- Mounts an upright traction motor on a steering bearing housing; sizes in mm from their common axis.
- Housing below: 170 outside, with four M8 threads, 22 deep, on a 148 circle.
- Motor above: flange 192 square and 12 thick, with holes for M10 at ±81. A recess under it, 166 across and 10 deep, clears screw heads.
- The motor's spigot, 124.9 across and 23 long, must reach the housing's 125 bore and centre itself there.
- Motor and brake weigh 54 kg; peak torque at the motor is 60 N·m.
- The motor must come off upward with the housing in place.
- Indoors; 300 a year.

The motor's screws sit 114.6 mm from the axis, and the housing ends at 85 mm. A plate between them carries two hole patterns: four 9 mm holes on the 148 mm circle for M8 screws down into the housing, and four M10 threads at the motor's corners. The M8 heads disappear in the motor's recess, so the motor lifts off alone.

It is 15 mm S355, laser cut to the flange's 192 mm square. That gives the M10 screws 13 mm of thread and leaves 8 mm of the spigot in the housing's bore.

The plate must not locate the motor. The M8 screws have 0.5 mm of play all round in their 9 mm holes and are tightened before the motor goes on. With a centre hole of 125.5 mm, 0.3 mm clear all round the spigot, the plate's edge could stand 0.2 mm in the spigot's way. The hole is therefore 127 mm. That leaves 1.05 mm all round, so the housing alone sets the alignment and no fine bore is needed here; the M10 screws have the same 0.5 mm of play in the motor's 11 mm holes. The torque puts only 60 / 0.074 / 4 = 200 N on each M8 screw.

CAD program (FreeCAD, mm):

```python
"""Motor adapter."""

import math
import FreeCAD as App
import Part
from FreeCAD import Vector

SIDES = (-1, 1)
CLEAR = {4: 4.5, 5: 5.5, 6: 6.6, 8: 9, 10: 11, 12: 13.5, 16: 17.5}  # clearance holes for screws
HOUSING_TOP = 572
HOUSING_PCD = 148
MOTOR_Z = HOUSING_TOP + 15
MOTOR_EARS = 81
STEER_BEARING = (70, 125, 26.25, 24, 21)


def holes(d, *places):
    return [Part.makeCylinder(d / 2, MOTOR_Z - HOUSING_TOP + 2, Vector(x, y, -1)) for x, y in places]


def circle_of(diameter, count, start=0):
    return [(diameter / 2 * math.cos(math.radians(start + 360 * k / count)), diameter / 2 * math.sin(math.radians(start + 360 * k / count))) for k in range(count)]


def square_of(half):
    return [(sx * half, sy * half) for sx in SIDES for sy in SIDES]


half = MOTOR_EARS + 15
adapter = Part.makeBox(2 * half, 2 * half, MOTOR_Z - HOUSING_TOP, Vector(-half, -half, 0))
adapter = adapter.makeFillet(15, [e for e in adapter.Edges if e.BoundBox.ZLength > 1])
adapter = adapter.cut(holes(STEER_BEARING[1] + 2, (0, 0))[0])  # lets the motor's spigot through to the housing's bore, even with the plate off centre by its screws' play
for hole in holes(CLEAR[8], *circle_of(HOUSING_PCD, 4)):
    adapter = adapter.cut(hole)
for hole in holes(10, *square_of(MOTOR_EARS)):
    adapter = adapter.cut(hole)

result = adapter
Part.show(result)
```
